Behind the staining area of a laboratory instrument stands a tower with circuit boards. Design the piece that closes its front and top. Datum: instrument centre line, rear face, underside.

- Side panels: inner faces at x = ±206, with screw holes for M4 at y = 129, z = 170 and 280.
- Rear wall: its top flange ends at y = 22, z = 303.
- Deck: top at z = 128, with a rear flange up to z = 146 whose front face is at y = 138.8.
- A dispensing bracket stands on the front at y = 140. M4 screws at x = ±18, z = 250 hold it here; a lower pair at z = 139 goes through into the deck's flange. Dispensing presses its upper end backwards with 29 N.
- Push button, 16 mm neck, x = 150, z = 250. Hood sensor, M8, on top at x = 188, y = 100.
- Tube and cables: 16 mm grommets at x = -130, z = 175 and x = 45, z = 250.

Splashes reach the front. 250 a year.

Front and top are one 1.21 mm DC01 sheet with a single fold, so there is no seam where splashes land. The front starts at z = 131 and laps 15 mm over the deck's flange, so liquid runs down onto the deck and not into the tower. The top runs back to y = 23, 1 mm short of the rear wall's flange. At the front fold the side returns' bends keep it to x = ±203.6; at that width all the way back, it would leave a 2.4 mm slot along each side panel, open to spills. So from 3.6 mm behind the front face it widens to x = ±205.5, which leaves 0.5 mm a side for coating and fitting. The notch that stays at each end of the fold, 2.4 x 3.6 mm, is filled with silicone once the side panels are on.

Side returns 22 mm deep stiffen the front and meet the side panels. Their M4 screws, and the bracket's upper pair, go into extruded, tapped collars, because nobody can hold a nut inside the closed tower. The lower pair only passes through 5 mm holes; the thicker deck takes the bracket's pull, and this sheet just backs the 29 N push near its top.

Round holes take button, sensor and grommets. Plain grommets with a 12 mm bore would stay partly open around the tube and cables, and splashes could pass there to the boards. So both holes take membrane grommets: the tube and each sheathed cable go through a pierced hole of their own, slightly smaller than they are, and the rubber closes tightly on them. The cables are drawn through before their plugs are fitted. The sheet is punched, folded and powder coated.

The model, in build123d:

```python
"""Fascia."""

from build123d import *

UP = Rot(0, 0, 0)
FRONT = Rot(-90, 0, 0)
LEFT = Rot(0, -90, 0)
RIGHT = Rot(0, 90, 0)
UNDER = (Align.CENTER, Align.CENTER, Align.MAX)


def grid(xs, ys, zs, facing=UP):
    """Places at each x, y and z. A fastener's place is the face that its head bears on."""
    xs, ys, zs = (v if isinstance(v, (list, tuple)) else [v] for v in (xs, ys, zs))
    return [Pos(x, y, z) * facing for x in xs for y in ys for z in zs]


def on(frames, places):
    """The places, repeated in each frame."""
    frames, places = (v if isinstance(v, list) else [v] for v in (frames, places))
    return [frame * place for frame in frames for place in places]


def both(v):
    return -v, v


T = 1.21  # this sheet
AT = 3.04  # side panels
PT = 4.76  # dispensing bracket
COLLAR = 1.2  # height of an extruded, tapped collar
SW = 412
SH = 303
TOWER = 140
DECK = 128
PANEL_X = SW / 2 + AT
FASCIA_EARS = ((129, 170), (129, 280))
BRACKET_SCREWS, FOOT_SCREWS = (grid(both(18), TOWER + PT, z, FRONT) for z in (250, DECK + 11))  # the lower pair goes on into the deck's flange
INDEX_BUTTON = Pos(150, TOWER, 250) * FRONT  # while it is held, the slides turn with the hood open
FASCIA_GROMMETS = [Pos(-130, TOWER, 175) * FRONT, Pos(45, TOWER, 250) * FRONT]  # membrane grommets, tight on tube and cables
HOOD_SWITCH = Pos(188, 100, SH)


def prism(axis, points, start, end, radii=()):
    """An outline drawn along x (y, z), y (x, z) or z (x, y); radii: pairs of corner and radius."""
    plane = {"x": Plane.YZ.offset(start), "y": Plane.XZ.offset(-end), "z": Plane.XY.offset(start)}[axis]
    with BuildPart() as body:
        with BuildSketch(plane) as outline:
            Polygon(*points, align=None)
            for corner, radius in radii:
                fillet(outline.vertices().sort_by_distance((*corner, 0))[0], radius)
        extrude(amount=end - start, dir=plane.z_dir)
    return body.part


def fold(axis, points, t, start, end, radius=None):
    """Sheet folded square along one face's line; the metal lies to the left of the line."""
    line, radius = [Vector(p) for p in points], radius or t
    left = [Vector(), *((b - a).normalized().rotate(Axis.Z, 90) * t for a, b in zip(line, line[1:])), Vector()]
    other = [p + a + b for p, a, b in zip(line, left, left[1:])]
    radii = []
    for k in range(1, len(line) - 1):
        outer, inner = (line[k], other[k]) if left[k].cross(left[k + 1]).Z > 0 else (other[k], line[k])
        radii += [((outer.X, outer.Y), radius + t), ((inner.X, inner.Y), radius)]
    add(prism(axis, [(p.X, p.Y) for p in line + other[::-1]], start, end, radii))


def holes(places, d, depth=6):
    with Locations(places):
        Cylinder(d / 2, 2 * depth, mode=Mode.SUBTRACT)


def collars(places, m, grip, t):
    """Extruded and tapped holes in a sheet that lies grip under the screws' heads."""
    with Locations(on(places, Pos(0, 0, -grip))):
        Cylinder((m + t) / 2, t + COLLAR, align=UNDER)
        Cylinder(m / 2, t + COLLAR, align=UNDER, mode=Mode.SUBTRACT)


def ears(points, sides=(-1, 1)):
    """The places of the screws that hold the stainer's side panels."""
    return [Pos(s * PANEL_X, y, z) * (LEFT if s < 0 else RIGHT) for s in sides for y, z in points]


half = SW / 2
with BuildPart() as piece:
    fold("x", [(TOWER, DECK + 3), (TOWER, SH), (23, SH)], T, *both(half - 2 * T))
    fold("x", [(TOWER - 3 * T, SH), (23, SH)], T, *both(half - 0.5))  # behind the front fold the top widens, to close the slots along the side panels
    fold("z", [(half, TOWER - 22), (half, TOWER), (-half, TOWER), (-half, TOWER - 22)], T, DECK + 3, SH - 2 * T)
    collars(ears(FASCIA_EARS), 4, AT, T)
    collars(BRACKET_SCREWS, 4, PT, T)
    holes(FOOT_SCREWS, 5, 10)
    holes(INDEX_BUTTON, 16.2)
    holes(FASCIA_GROMMETS, 16)
    holes(HOOD_SWITCH, 8.4)

result = piece.part
```
